To lock a drone's folding arm, a pin is pulled up by hand and springs back down. Measured up from the body's underside, it meets a hardened seat with a 6 mm hole from 0 to 5 mm, the arm's lug with a 6 mm hole from 6.1 to 11.5, a guide bore of 8.2 mm from 12.3 to 47, and the deck with a 5.2 mm hole from 47 to 53; an M4 ball knob with a 12 mm deep thread sits on the deck. A coil spring, 7.8 mm outside and 6.4 inside, works in the guide bore under the deck. The arm may pull sideways with 940 N, in rain and dust, and 400 pins are needed a year.

The pin must be strong at the lug and slide freely, so it is turned from 420 stainless, hardened, ground and passivated. Its lower part is 5.9 mm across, 0.1 mm under the holes, with a tapered tip to find them. If it takes the whole 940 N, 3.8 mm above the seat, bending is 940 x 3.8 / 20.2 = 177 MPa, low for hardened steel.

An 8 mm collar, 16 mm above the tip, runs in the guide bore and carries the spring. Above it the 5.9 mm part steps down to a 5 mm stem, which passes the deck. That step meets the deck after 16 mm of lift. The tip starts 2 mm below the body and so ends at 14 mm, 2.5 above the lug.

The stem ends in a thread relief and an M4 thread for the knob. A 2.5 mm hexagon socket in the tip lets a key hold the pin while the knob is turned.

The model, in CadQuery:

```python
"""Lock pin. Its tip lies on z = 0, 2 mm below the body's underside. The constants that end in _Z count from the ground."""

import math

import cadquery as cq

BELLY_Z, BOTTOM_T, BAY_H, TOP_T = 358, 5, 42, 6
FLOOR_Z = BELLY_Z + BOTTOM_T
CEILING_Z = FLOOR_Z + BAY_H
DECK_Z = CEILING_Z + TOP_T
PIN_KEY = (2.5, 2.5, 4)  # a hexagon key holds the pin while the knob is turned: across flats, depth, and depth of the hole before broaching
PIN_D, PIN_TIP_Z, PIN_LIFT, PIN_COLLAR, PIN_STEM_D, PIN_THREAD, PIN_RELIEF, PIN_LEAD = 5.9, 356, 16, (8, 3), 5, (4, 10), (3, 1.6), 1.2


def hexagon(flats):
    """The corners of a hexagon, the first on +x."""
    r = flats / math.sqrt(3)
    return [(r * math.cos(math.radians(a)), r * math.sin(math.radians(a))) for a in range(0, 360, 60)]


def lock_pin_profile():
    r, stem, top = PIN_D / 2, PIN_STEM_D / 2, DECK_Z - PIN_TIP_Z
    collar, lifted, end = PIN_LIFT + PIN_COLLAR[1], CEILING_Z - PIN_LIFT - PIN_TIP_Z, top + PIN_THREAD[1]
    return [(0, 0), (r - PIN_LEAD / 2, 0), (r, PIN_LEAD), (r, PIN_LIFT), (PIN_COLLAR[0] / 2, PIN_LIFT), (PIN_COLLAR[0] / 2, collar), (r, collar), (r, lifted), (stem, lifted), (stem, top),
            (PIN_RELIEF[0] / 2, top), (PIN_RELIEF[0] / 2, top + PIN_RELIEF[1]), (PIN_THREAD[0] / 2, top + PIN_RELIEF[1]), (PIN_THREAD[0] / 2, end - 0.5), (PIN_THREAD[0] / 2 - 0.5, end), (0, end)]


flats, deep, drilled = PIN_KEY

result = (
    cq.Workplane("XZ")
    .polyline(lock_pin_profile())
    .close()
    .revolve(360, (0, 0, 0), (0, 1, 0))
    .cut(cq.Workplane("XY").circle((flats - 0.1) / 2).extrude(drilled))
    .cut(cq.Workplane("XY").polyline(hexagon(flats)).close().extrude(deep))
)
```
